- Main body of a small walking robot's left leg, which holds two geared drives. 30,000 a year.
- Datum: hip axis, mid-leg; x outward, z up. The ankle axis is at z = -37.
- Each drive is 24.6 x 12.6 x 16 mm, with its output 6.8 mm from one end. The hip drive faces outward, its top at x = 12.1 and its long end down. The ankle drive faces inward, its top at x = -12.1 and its long end up.
- On the outer side, a 7.2 mm hub turns at the hip and a 6.4 mm idler at the ankle.
- A screwed lid closes the inner side from x = -13.3.
- Neighbouring faces stand at x = ±15. The pelvis is 17 mm above the hip axis, and the hip swings 90° forward and 30° back. The floor of the ankle's fork is 13 mm below the ankle axis, and the fork swings 50° forward and 80° back.
- A trim pad, 26 x 12 mm, sits on the shin, centred 19 mm below the hip axis.
- Either drive can react with 0.45 N m when a child forces the joint.

The drives nearly fill the leg, so the shell is a deep box open toward the lid, injection moulded in PC-ABS with 1.5 mm walls. Four cross ribs cradle the drives, one near each end of each. They are cut to squeeze the case by 0.04 mm a side, so that a reversing drive does not rattle. The hip's ribs stand 19.6 mm apart and take 0.45 / 0.0196 = 23 N each when the joint is forced. Short lengthwise ribs stand at the drives' ends and keep them from sliding along the leg. The hip drive's pocket all but parts them from the hip's cross ribs, which are held by the side walls and the outer wall; beneath the ankle drive they still brace its cross ribs.

The outer wall is the bearing for hub and idler, with holes of 7.42 and 6.62 mm, which give 0.22 mm of play. The top corners are rounded at 13.5 mm and stay within about 14.5 mm of the hip axis, clear of the pelvis at 17. Two bosses take the lid's screws, and a shallow seat locates the shin pad.

The part in CadQuery (millimetres):

```python
"""Left leg shell."""

import math
import cadquery as cq

ANKLE_Z = 39
HIP_Z = 76
RIB = 1.1
DRAFT = 0.6
SEAT_PLAY = 0.1
PILOT_D = 1.6
BOSS_D = 3.9
GRIP = 0.04


def tan(angle):
    return math.tan(math.radians(angle))


def outline(wp, corners, inset=0.0):
    """A closed wire through convex corners (x, y, radius), listed counter-clockwise, with every side moved in by inset."""
    spots = [cq.Vector(x, y) for x, y, _ in corners]
    for k, spot in enumerate(spots):
        before = (spot - spots[k - 1]).normalized()
        after = (spots[(k + 1) % len(spots)] - spot).normalized()
        inward = (after - before).normalized()
        radius = corners[k][2]
        center = spot + inward * (radius / math.cos(before.getAngle(after) / 2))
        start = center - cq.Vector(-before.y, before.x) * (radius - inset)
        middle = center - inward * (radius - inset)
        end = center - cq.Vector(-after.y, after.x) * (radius - inset)
        wp = wp.lineTo(start.x, start.y) if k else wp.moveTo(start.x, start.y)
        wp = wp.threePointArc((middle.x, middle.y), (end.x, end.y))
    return wp.close()


def flared_block(plane, x0, x1, y0, y1, start, end):
    """A rectangular block that widens by its draft from start to end."""
    growth = 2 * abs(end - start) * tan(DRAFT)
    return (
        cq.Workplane(plane)
        .workplane(offset=start)
        .center((x0 + x1) / 2, (y0 + y1) / 2)
        .rect(x1 - x0, y1 - y0)
        .workplane(offset=end - start)
        .rect(x1 - x0 + growth, y1 - y0 + growth)
        .loft(ruled=True)
    )


CASE_BACK = -6.8
CASE_FRONT = 17.8
CASE_HALF = 6.3
CASE_HEIGHT = 16.0
DECK_TOP = -7.0
LINK_FACE = 2.7  # from a servo's top to the outside of its link
HUB_D = 7.2
BUSH_D = 6.4
JOURNAL_PLAY = 0.22


def servo_cradle(on, toward, reach):
    """A pocket that opens toward the servo's "+z" or "-z". It has the case's own taper, and squeezes its sides."""
    floor, end = (-CASE_HEIGHT - SEAT_PLAY, reach) if toward == "+z" else (SEAT_PLAY, -CASE_HEIGHT - reach)
    half = CASE_HALF - GRIP - abs(floor - DECK_TOP) * tan(DRAFT)
    return flared_block(on, CASE_BACK - SEAT_PLAY / 2, CASE_FRONT + SEAT_PLAY / 2, -half, half, floor, end)


LEG_HALF, LEG_LENGTH = 14.8, HIP_Z - ANKLE_Z
HIP_SERVO = cq.Plane(origin=(LEG_HALF - LINK_FACE, 0, 0), xDir=(0, 0, -1), normal=(1, 0, 0))
LEG = [(-10.2, -48, 10.8), (10.2, -48, 10.8), (15.6, -20, 60), (13.6, 14, 13.5), (-15.2, 14, 13.5)]
LEG_RIM, LEG_WALL = 1.5 - LEG_HALF, 1.5
ANKLE_SERVO = cq.Plane(origin=(LINK_FACE - LEG_HALF, 0, -LEG_LENGTH), xDir=(0, 0, 1), normal=(-1, 0, 0))
LEG_RIBS = [z for along in (-4.3, 15.3) for z in (-along, along - LEG_LENGTH)]  # a rib from wall to wall cradles each end of each servo
LEG_SCREWS, LEG_BOSS_X = [(-8.7, -6), (9.9, LEG_RIBS[3])], -10.6
KNEE_Z = -19.2
SHIN = (cq.Vector(0, *LEG[0][:2]) - cq.Vector(0, *LEG[-1][:2])).normalized()
KNEE = cq.Plane(
    origin=cq.Vector(0, *LEG[-1][:2]) + SHIN * ((KNEE_Z - LEG[-1][1]) / SHIN.z) + cq.Vector(0, 0.15, 0),
    xDir=(1, 0, 0),
    normal=(0, SHIN.z, -SHIN.y),
)
KNEE_PAD, KNEE_SEAT = [(-13, -5.3, 4.8), (0, -6.2, 50), (13, -5.3, 4.8), (13, 5.3, 4.8), (0, 6.2, 50), (-13, 5.3, 4.8)], -0.3


def knee_recess(height=2.0):
    seat = cq.Workplane(KNEE).workplane(offset=KNEE_SEAT)
    return outline(seat, KNEE_PAD, -0.08).extrude(height - KNEE_SEAT)


def leg_body(end, inset=0.0):
    """The leg's outline, drawn from the rim to end with its draft."""
    depth = end - LEG_RIM
    rim = outline(cq.Workplane("YZ", origin=(LEG_RIM, 0, 0)), LEG, inset)
    return outline(rim.workplane(offset=depth), LEG, inset + depth * tan(DRAFT)).loft(ruled=True)


def make_left_leg_shell():
    floor, lining = LEG_HALF - LEG_WALL, leg_body(LEG_HALF, LEG_WALL / 2)
    shell = leg_body(LEG_HALF).faces(">X").edges().fillet(1.3)
    shell = shell.cut(leg_body(floor, LEG_WALL))

    # ribs
    ribs = [(-20, 20, z - RIB / 2, z + RIB / 2, -1.5 if z > -18 else -8) for z in LEG_RIBS]
    ribs += [
        (-RIB / 2, RIB / 2, LEG_RIBS[0], 13.5, 0),
        (-RIB / 2, RIB / 2, LEG_RIBS[3], LEG_RIBS[2], -1.2),
        (-RIB / 2, RIB / 2, -47.5, LEG_RIBS[1], -7.5),
    ]
    for y0, y1, z0, z1, tip in ribs:
        shell = shell.union(flared_block("YZ", y0, y1, z0, z1, tip, floor).intersect(lining))

    # servo pockets
    shell = shell.cut(servo_cradle(HIP_SERVO, "-z", 9)).cut(servo_cradle(ANKLE_SERVO, "+z", 1))

    # screw bosses and their pilot holes
    height, depth = floor - LEG_BOSS_X, 5.8
    spots = [cq.Vector(LEG_BOSS_X, y, z) for y, z in LEG_SCREWS]
    along = cq.Vector(1, 0, 0)
    for spot in spots:
        boss = cq.Solid.makeCone(BOSS_D / 2, BOSS_D / 2 + height * tan(DRAFT), height, spot, along)
        shell = shell.union(cq.Workplane(obj=boss))
    for spot in spots:
        pilot_r = (PILOT_D + depth * tan(DRAFT)) / 2
        pilot = cq.Solid.makeCone(pilot_r, pilot_r - depth * tan(DRAFT), depth, spot, along)
        shell = shell.cut(cq.Workplane(obj=pilot))

    # hip and ankle journals
    hip = cq.Workplane("YZ").circle((HUB_D + JOURNAL_PLAY) / 2).extrude(LEG_HALF)
    ankle = cq.Workplane("YZ", origin=(floor, 0, -LEG_LENGTH)).circle((BUSH_D + JOURNAL_PLAY) / 2).extrude(LEG_WALL)
    return shell.cut(hip).cut(ankle).cut(knee_recess())


result = make_left_leg_shell()
```
